Design the handle for a battery latch under a drone. The user reaches beneath the machine, in gloves and often in the dark, and pulls it straight down.

- The latch's stem is 6 mm across. At rest its end is flush with the flat underside of a guide, which is 38 × 25 mm round the stem's 6.6 mm hole.
- A spring of about 4 N pulls the handle up. The handle must stop against that underside.
- The stem has a hole for a 2.2 mm tapping screw, 6.5 mm long, with a head 4.2 mm across. It enters from below.
- Travel is 3 mm down. Allow for a rough pull of 30 N.
- The handle must not snag on rubble.
- Quantity: 150 a year.

A gloved hand needs something to pinch, and nothing that hooks on stones. So the knob is a plain round button, 21 mm across and 10 mm tall, with its lower edge rounded to 3 mm. It stays inside the guide's 25 mm width.

Its flat top is wider than the stem's hole, so it meets the guide and stops the latch on the way up.

The screw goes through a 2 mm web at the top, in a 2.6 mm hole. With a pull of 30 N, the shear round the screw's head is 30 / (π × 4.2 × 2) = 1.1 MPa, which is little for nylon.

Below the web the knob is hollow, 14 mm wide and 8 mm deep. That hides the screw's head from knocks, lets a driver in and saves weight.

Sintered PA12 needs no tool at 150 a year.

The part in CadQuery (millimetres):

```python
"""Latch knob. z = 0 is the guide's top; its underside, which the knob's top meets, lies at z = -KEEL_H."""

import cadquery as cq

KEEL_H = 12

knob = (
    cq.Workplane("XY", origin=(0, 0, -KEEL_H - 10))
    .circle(21 / 2)
    .extrude(10)
    .edges("<Z")
    .fillet(3)
    .faces("<Z")
    .workplane(origin=(0, 0, -KEEL_H - 10))
    .cboreHole(2.6, 14, 8)
)

result = knob
```
